Turning a lever by 60° locks the volume of our pipette. You have the hollow screw between that lever and a split clamp ring. Heights are from the ring's top face when locked.

- The ring is 12.1 mm across, round an 8.5 mm volume screw, and must be pressed down 0.25 mm.
- The surrounding sleeve has a 14 x 1.5 mm thread from 0.5 to 7.5 mm, then a 14.2 mm bore up to 10.5 mm.
- With the lock open, the volume screw's top must be stopped at 11.25 mm; a 6 mm key passes down its middle.
- An 11.4 mm button stem moves inside, down to 13.5 mm.
- The handle's mouth is 21.1 mm across at 22 mm.
- The lever sits above 22.5 mm. It must come off, and go back at another angle as the ring wears.

The hand applies up to 240 N·mm. An open lever must stay where it is left. We make 8,000 a year.

The part turns a short swing into a wedging push, and the button's stem and the key have to reach down inside it. A pitch of 1.5 mm gives 1.5 x 60 / 360 = 0.25 mm, as asked. It is injection moulded in PA6-GF30, since the glass limits creep in a thread that stays loaded while locked.

A plain nose, 11.9 mm across, presses on the ring. Inside, a lip at 11 mm stops the volume screw; opening the lock raises it to 11.25 mm. Its 6.2 mm hole lets the key through, and above it the bore widens to at least 11.7 mm for the button's stem.

A groove 12.5 mm across takes an O-ring with 1 mm cord. The sleeve's bore squeezes it to 0.85 mm, and its drag holds the open lever.

At the top are 24 splines. Moving the lever by one makes up 1.5 / 24 = 0.06 mm of wear. A ridge below them gives the lever something to snap under, and a 20.7 mm collar steadies the screw in the handle's mouth.

The model, in OpenSCAD:

```openscad
// Lock screw. Its nose wedges the clamp ring; its lip is the volume screw's upper stop.

$fn = 96;
eps = 0.01;

OVER_TRAVEL = 0.75;
BODY_IN = [[0, 9.7, 20.1], [100, 10.65, 22.9]];
SLEEVE_BORE = 9;
VOLUME_SCREW_Z = 19;
VOLUME_SCREW_L = 53;
INSERT_D = 6;
LEVER_RING_Z = 28;
LOCK_Z = 61.5;
LOCK_D = 14;
LOCK_PITCH = 1.5;
LOCK_SWING = 60;
LOCK_NOSE = 1.5;
CLAMP_D = 12.1;
SPLINES = 24;
SPLINE_D = 15.4;
SPLINE_DEPTH = 0.6;
SPLINE_H = 3;
RIDGE_D = 16.4;
RIDGE_H = 1.2;
DRAG_Z = 9;
DRAG_D = 12.5;
DRAG_W = 1.4;
LIP_Z = VOLUME_SCREW_Z + VOLUME_SCREW_L + OVER_TRAVEL - LOCK_Z - LOCK_PITCH * LOCK_SWING / 360;
BUTTON_STEM_D = 11.4;

r = LOCK_D / 2;
bore = BUTTON_STEM_D / 2 + 0.15;
top = LEVER_RING_Z - SPLINE_H;
pilot = BODY_IN[1][1] - 0.3;
barrel = SPLINE_D / 2 + 0.1;
nose = CLAMP_D / 2 - 0.1;
low = DRAG_Z - DRAG_W / 2;
high = DRAG_Z + DRAG_W / 2;
ridge = RIDGE_D / 2;

function polar(r, angle) = [r * cos(angle), r * sin(angle)];

// Revolves an outline of [radius, z] about Z.
module spun(points) {
    rotate_extrude() polygon(points);
}

module spline(play) {
    polygon([for (k = [0 : 2 * SPLINES - 1])
        polar(SPLINE_D / 2 + play - SPLINE_DEPTH * (k % 2), 180 * k / SPLINES)]);
}

difference() {
    union() {
        spun([
            [0, 0], [nose, 0], [nose, LOCK_NOSE - 0.5], [r, LOCK_NOSE + 0.5],
            [r, low], [DRAG_D / 2, low], [DRAG_D / 2, high], [r, high],
            [r, LIP_Z + 0.3], [barrel, LIP_Z + 0.8],
            [barrel, top - 4.1], [pilot, top - 3.9], [pilot, top - 2.7], [barrel, top - 2.5],
            [barrel, top - RIDGE_H], [ridge, top - RIDGE_H + 0.3], [ridge, top - 0.4],
            [barrel, top], [0, top]
        ]);
        translate([0, 0, top - eps])
            linear_extrude(SPLINE_H + eps) spline(0);
    }

    // Room for the volume screw, the key's hole through the lip, and the button stem's bore
    spun([
        [0, -eps], [SLEEVE_BORE / 2, -eps], [SLEEVE_BORE / 2, 0],
        [SLEEVE_BORE / 2 - 0.1, LIP_Z], [INSERT_D / 2 + 0.1, LIP_Z],
        [INSERT_D / 2 + 0.1, LIP_Z + 1.2], [bore, LIP_Z + 1.2],
        [bore + 0.2, top], [bore + 0.2, LEVER_RING_Z + eps], [0, LEVER_RING_Z + eps]
    ]);
}
```
